Please design the enclosure round the first gear stage of a field rover. It is clamped between a gearbox lid and a motor plate, and keeps soil out.

The datum is the large gear's axis, with angles counterclockwise from the horizontal, seen from the motor. That gear is 34.4 mm across. The motor's axis lies 21 mm away at 235°. Its pinion is 12.5 mm long and starts 1 mm from the lid, and the motor's boss stands 1.5 mm in from the plate. Two screw heads, 5.7 mm across, lie inside on the plate, 12.5 mm from the motor's axis.

Three 2.9 mm screws run from plate to lid: 22 mm from the datum at 145° and 25°, and 21 mm from the motor's axis at 245°. Two 3 mm dowels, 22 mm from the datum at 50° and 20.5 mm from the motor's axis at 275°, align plate and lid. The motor weighs 160 g; bumps reach 3 g. Five a year.

Dowels already align the lid and plate, so this part only has to space them and close the gap. That allows a plain sintered PA12 ring with no machining. Its dowel holes are 3.3 mm, loose enough not to disturb the gears' mesh.

The length adds up as 1 mm at the lid, 12.5 mm of pinion, 0.5 mm of air and 1.5 mm of boss, which makes 15.5 mm. Inside are two overlapping round rooms. The one for the large gear has an 18 mm radius, which clears the teeth by about 0.8 mm. The one at the motor has 16.2 mm, because the screw heads reach out to 15.4 mm.

The wall is 2.2 mm and follows both rooms, with its waists rounded. It swells into bosses at the screws and dowels, where at least 2.3 mm remains between hole and room. At 3 g the motor weighs under 5 N, so the wall has little to bear.

The model, in OpenSCAD:

```openscad
/* Spur housing. The origin lies on the gearbox's output axis, at the lid's face, and z points to the motor.
The brief's datum, the large gear's axis, is TOP_AT: x = -13.9, y = 27.7. */

$fn = 180;

SCREW_CLEAR = 3.2;
PRINT_PLAY = 0.3;
DOWEL_D = 3;
DOWEL_BOSS = 7.6;
MODULE = 0.6;
// 4:1, then 2.6:1
PINION_Z = 14;
SPUR_Z = 56;
TOP_Z = 20;
IDLER_Z = 28;
OUTPUT_Z = 52;
TOP_ANGLE = 165;    // idler to top shaft
MOTOR_ANGLE = 235;  // top shaft to motor
BELL_L = 15.5;

function polar(radius, degrees, centre) = centre + radius * [cos(degrees), sin(degrees)];

function between(teeth, other) = MODULE * (teeth + other) / 2;

function tip_radius(teeth) = MODULE * (teeth / 2 + 1);

IDLER_AT = [0, between(IDLER_Z, OUTPUT_Z)];
TOP_AT = polar(between(IDLER_Z, TOP_Z), TOP_ANGLE, IDLER_AT);
MOTOR_AT = polar(between(PINION_Z, SPUR_Z), MOTOR_ANGLE, TOP_AT);
BELL_SCREWS = [polar(22, 145, TOP_AT), polar(22, 25, TOP_AT), polar(21, 245, MOTOR_AT)];
BELL_DOWELS = [polar(22, 50, TOP_AT), polar(20.5, 275, MOTOR_AT)];  // they set the motor's mesh from the lid that holds the spur's bearing

module discs(places, radius) {
    for (at = places)
        translate(at) circle(radius);
}

// Rounds the waists where circles meet.
module blend(radius) {
    offset(r = -radius) offset(delta = radius) children();
}

module bell_circles(grow) {
    translate(TOP_AT) circle(tip_radius(SPUR_Z) + 0.6 + grow);
    translate(MOTOR_AT) circle(16.2 + grow);
}

module bell_outline() {
    blend(3.5) {
        bell_circles(2.2);
        discs(BELL_SCREWS, 4.2);
    }
    discs(BELL_DOWELS, DOWEL_BOSS / 2);
}

module bell() {
    linear_extrude(BELL_L)
        difference() {
            bell_outline();
            bell_circles(0);
            discs(BELL_SCREWS, SCREW_CLEAR / 2);
            discs(BELL_DOWELS, (DOWEL_D + PRINT_PLAY) / 2);
        }
}

bell();
```
